A vertical lifting screw turns in a pair of angular contact bearings, and this part holds their outer rings down in the housing when the screw is pushed upward with up to 3.8 kN. The housing's top face is 85 mm across and flush with the upper bearing, whose outer ring is 47 mm in diameter and may be pressed only outside about 39 mm; the turning 25 mm screw passes through the middle, and four M6 screws come down through the housing on a 70 mm circle, at 45° to its main axes. The place is greasy and sees oil mist, and 300 are needed a year.

The job is a flat clamp ring, so I laser-cut it from 6.35 mm S235 plate and blacken it. No face needs turning.

The 40 mm hole leaves a lip 3.5 mm wide over the 47 mm outer ring, while clearing the inner ring and leaving 7.5 mm all round the screw. The outside is 85 mm, level with the housing.

The flat face alone wouldn't surely clamp the rings. Each bearing, being made for pairing, may be 0.25 mm under its nominal width, so the upper ring can lie 0.5 mm below the housing's face, and an upward push may shift both rings by that much. I therefore put a steel shim ring of 40 mm bore and 46.5 mm outside on the upper outer ring, and on the parts list with the cover. With the bearings pressed home in the housing, the fitter measures how deep the upper ring lies and picks a shim from 0.05 to 0.55 mm thick, in steps of 0.05 mm, that stands 0.02 to 0.07 mm above the housing. Then the cover is screwed down.

Thickness follows from the upward thrust. It acts at about 21.8 mm radius and is held at 35 mm, so the bending moment is 3,800 × 13.2 = 50 N m. Round the bolt circle, less the four holes, the section modulus is about 1,300 mm³, which gives 39 MPa. Even if the plate could tilt freely at the screws, it would turn by 6 × 50,000 / (π × 210,000 × 6.35³ × ln(42.5 / 20)) = 0.0024 rad. That lifts the lip by about 0.03 mm and puts 79 MPa on the edge of the bore. Drawing the plate down over a shim that stands 0.07 mm above the housing loads it more: it tilts by up to 0.07 / 13.2 = 0.0053 rad, which puts 177 MPa there, three quarters of S235's yield. The lip then presses with about 8.5 kN, well over the thrust, which therefore adds little, so the plate is stiff and strong enough. Over a shim that stands only 0.02 mm above the housing, the full thrust can still lift the rings by about 0.01 mm. Each screw takes up to about 2.1 kN through a plain 6.6 mm hole.

CAD program (CadQuery, mm):

```python
"""Screw bearing cover."""

import cadquery as cq

CLEARANCE = {3: 3.4, 4: 4.5, 5: 5.5, 6: 6.6, 8: 9, 12: 13.5}
SUPPORT_D = 85
SUPPORT_PCD = 70
SUPPORT_COVER_T = 6.35

# flat; it presses on a shim ring that is picked to suit each pair of bearings
cover = (
    cq.Workplane("XY")
    .circle(SUPPORT_D / 2)
    .circle(20)
    .extrude(SUPPORT_COVER_T)
    .cut(
        cq.Workplane("XY")
        .polarArray(SUPPORT_PCD / 2, 45, 360, 4)
        .circle(CLEARANCE[6] / 2)
        .extrude(SUPPORT_COVER_T)
    )
)

result = cover
```
